Each of the two rubber-skinned cleaning rollers in a floor robot needs a core that keeps it straight. That makes 1,000,000 a year. Positions in mm along the axis, from the roller's idle end face.

- Two plastic end caps grip the shaft at 0 to 4.5 and at 159.3 to 163.8. It may not reach past 163.8, where the bore of the drive end's cap stops. The drive socket begins behind a 1.2 mm floor, at 165. The drive gear's peg reaches into it as far as 165.7 and carries that end of the roller. The caps are bored to suit.
- A plastic bearing block, also bored to suit, sits from -0.3 to -6.6. The shaft turns in it at 1,300 rpm.
- Two sprung barbs of the block reach 0.2 inside the shaft's surface, between -5.5 and -4.3. They must hold the block on when the roller is out, and not rub in use.
- Worst load: the robot grounds on the roller's middle with 34 N. The roller has 1 mm of room to its chamber.
- Wet hair and damp floors.

Stiffness sets the diameter. Over a span of about 171 mm, 34 N at the middle bends a 6 mm steel shaft by 34 × 171³ / (48 × 193,000 × 63.6) = 0.29 mm. A 4 mm shaft would bend by 1.5 mm and press the roller against its chamber. The stress is 34 × 171 / 4 / 21.2 = 69 MPa, which is low.

Stainless 304 needs no plating in the damp and gives the plastic bearing a smooth journal. Drawn wire already has the right diameter, so it is cropped to 170.3 mm and pointed in one blow, and only the groove is turned. The 0.6 mm chamfers lead the caps on.

A plain press fit in plastic slackens with time, so the shaft is knurled where the caps grip it. Straight knurls run from 0.3 to 4.5 and from 159.3 to 163.2. They are rolled to 6.1 mm over their crests, which stand 0.05 mm proud of the shaft and bite into the caps. The first knurl starts 0.6 mm from the bearing block, so the journal stays smooth.

A groove from -5.6 to -4 takes the barbs. It is 0.4 mm deep, so they hang 0.2 mm clear of its floor while the shaft turns. It is cut with a form tool. Rolling would have to push 11 mm³ of steel aside, and with only 0.3 mm of full diameter between groove and chamfer, that rim would swell and bind in the bearing.

The part in FreeCAD (millimetres):

```python
"""Roller shaft."""

import math
import FreeCAD as App
import Part
from FreeCAD import Vector

ROLLER_L = 170
SHAFT_D = 6


def polar(r, angle):
    return Vector(r * math.cos(math.radians(angle)), r * math.sin(math.radians(angle)), 0)


def outline(*points):
    """A closed outline of lines."""
    return Part.Face(Part.makePolygon([*points, points[0]]))


def ring(outer_d, inner_d, z0, z1):
    base = Vector(0, 0, z0)
    return Part.makeCylinder(outer_d / 2, z1 - z0, base).cut(Part.makeCylinder(inner_d / 2, z1 - z0, base))


def turned(*points):
    """Revolves an outline of (radius, z) about an upright axis."""
    face = outline(*[Vector(r, 0, z) for r, z in points])
    return face.revolve(Vector(0, 0, 0), Vector(0, 0, 1), 360)


def pin_profile(d, z0, z1):
    r, c = d / 2, d / 10
    return [(0, z0), (r - c, z0), (r, z0 + c), (r, z1 - c), (r - c, z1), (0, z1)]


SHAFT_ZS = (-6.5, ROLLER_L - 6.2)
SHAFT_GROOVE_D = 5.2
SHAFT_GROOVE_ZS = (-5.6, -4)
SHAFT_KNURLS = [(0.3, 4.5), (SHAFT_ZS[1] - 4.5, SHAFT_ZS[1] - 0.6)]  # straight, under the two caps
KNURL_D, KNURL_ROOT_D, KNURL_RIDGES = 6.1, 5.9, 36

shaft = turned(*pin_profile(SHAFT_D, *SHAFT_ZS))
shaft = shaft.cut(ring(2 * SHAFT_D, SHAFT_GROOVE_D, *SHAFT_GROOVE_ZS))
ridges = outline(*[polar((KNURL_D if k % 2 else KNURL_ROOT_D) / 2, 180 * k / KNURL_RIDGES) for k in range(2 * KNURL_RIDGES)])
for z0, z1 in SHAFT_KNURLS:  # the ridges take the place of the smooth skin
    shaft = shaft.cut(ring(2 * SHAFT_D, KNURL_ROOT_D - 0.1, z0, z1))
    knurl = ridges.translated(Vector(0, 0, z0)).extrude(Vector(0, 0, z1 - z0))
    shaft = shaft.fuse(knurl).removeSplitter()

result = shaft
Part.show(result)
```
